A light tubular mast stands on a rover's deck, and this piece holds it upright. The mast must come out for transport. Datum: mast axis at the deck's top, x aft, z up, in mm.

- Tube: 20.64 outside, lower end at z = 20. A 4 mm cross pin, 24 long, lies along x at z = 32 and must stop the tube turning.
- Fixing: four M4 × 25 screws at (±15, ±15), with 9 mm washers. Below the deck's top lie 11.5 of sheet and spacers, then a tapped plate 4.76 thick.
- The tube must sit without play and come free when one screw is loosened.
- A lead with a 9.8 × 4.5 plug leaves the tube's lower end toward −x, and must slide out as the mast is set in.
- Load: 11 N sideways at z = 1,028.
- Between z = 25 and 52, a case wall passes 17.5 from the axis, on the side 41° from +x toward −y.
- Greenhouse air to 40 °C; ten a year.

The load makes 11.3 N m at the deck. Across bolts 30 mm apart that is about 190 N each, which a printed PETG foot can take. Printing also makes the lead's slanting way out at no extra cost.

The flange is 62 mm across and 12 thick. The screws are sunk to z = 8, so that M4 × 25 fills the tapped plate. Above it, the hub tapers from 34 to 30 mm and clears the case wall by about 1 mm.

The bore is 20.8 mm and takes the tube from z = 20 to 62. A 2 mm slit from z = 24 up and two ears let one bolt close it; the ring below the slit only guides the tube, with 0.16 mm of play. A keyway open at the top takes the cross pin as the tube drops in, with 0.4 mm of play across the pin.

A 12 mm wide chute leads the plug down at 45° and out toward −x. Its gabled mouth, and ears that rise at 45°, print without supports. The foot is printed on its flange, dense round the bore.

The part in CadQuery (millimetres):

```python
"""Mast foot."""

import cadquery as cq

M4_CLEAR = 4.5
MAST_SLOT_W = 4.4
KEY_PIN_Z = 12
CLAMP_BORE, CLAMP_SLIT, CLAMP_EARS = 20.8, 2, 17
PIN_D = 4
MAST_PIN_L = 24
FOOT_D, FOOT_T, FOOT_H, FOOT_HUB_D, FOOT_SEAT, FOOT_BOLTS, FOOT_BOLT_Z, FOOT_CLAMP = 62, 12, 62, (34, 30), 20, 30, 8, (21, 54)
FOOT_CHUTE_W = 12
WASHER = {3: (3.2, 7, 0.5), 4: (4.3, 9, 0.8)}

bolt_y, bolt_z = FOOT_CLAMP
hub = FOOT_HUB_D[0] / 2

foot = cq.Workplane("XY").circle(FOOT_D / 2).extrude(FOOT_T).edges(">Z").fillet(5)
foot = foot.union(
    cq.Workplane("XZ")
    .polyline([(0, FOOT_T), (hub, FOOT_T), (FOOT_HUB_D[1] / 2, FOOT_H), (0, FOOT_H)])
    .close()
    .revolve(360, (0, 0), (0, 1))
)

# clamp ears
foot = foot.union(
    cq.Workplane("YZ")
    .polyline([(0, FOOT_SEAT), (bolt_y + 6, FOOT_SEAT + bolt_y + 6), (bolt_y + 6, FOOT_H), (0, FOOT_H)])
    .close()
    .extrude(CLAMP_EARS / 2, both=True)
)

top = cq.Workplane("XY", origin=(0, 0, FOOT_H))
foot = foot.copyWorkplane(top).cskHole(CLAMP_BORE, CLAMP_BORE + 1.6, 90, depth=FOOT_H - FOOT_SEAT)
foot = foot.cut(
    cq.Workplane("XY", origin=(0, 0, FOOT_SEAT + 4))
    .box(CLAMP_SLIT, FOOT_D, FOOT_H - FOOT_SEAT - 4, centered=(True, False, False))
)
foot = foot.cut(
    cq.Workplane("YZ").moveTo(bolt_y, bolt_z).circle(M4_CLEAR / 2).extrude(CLAMP_EARS, both=True)
)
foot = (
    foot.copyWorkplane(top)
    .rarray(FOOT_BOLTS, FOOT_BOLTS, 2, 2)
    .cboreHole(M4_CLEAR, WASHER[4][1] + 0.6, FOOT_H - FOOT_BOLT_Z)
)

# keyway for the tube's lowest pin
foot = foot.cut(
    cq.Workplane("XY", origin=(0, 0, FOOT_SEAT + KEY_PIN_Z - PIN_D))
    .box(MAST_PIN_L + 0.6, MAST_SLOT_W, FOOT_H, centered=(True, True, False))
)

# chute at 45 degrees: the lamp lead's plug slides out of it as the mast is set in
foot = foot.cut(
    cq.Workplane("XZ")
    .polyline([
        (-FOOT_D, 0), (-10, 0), (-10, 2), (6, FOOT_SEAT - 2), (6, FOOT_SEAT),
        (FOOT_SEAT - FOOT_T - hub, FOOT_SEAT), (-hub, FOOT_T), (-FOOT_D, FOOT_T),
    ])
    .close()
    .extrude(FOOT_CHUTE_W / 2, both=True)
)

# its mouth is gabled, so that it prints without supports
half, ridge = FOOT_CHUTE_W / 2, FOOT_SEAT - 1
foot = foot.cut(
    cq.Workplane("YZ")
    .polyline([(-half, FOOT_T), (half, FOOT_T), (half, ridge - half), (0, ridge), (-half, ridge - half)])
    .close()
    .extrude(-FOOT_D)
)

result = foot
```
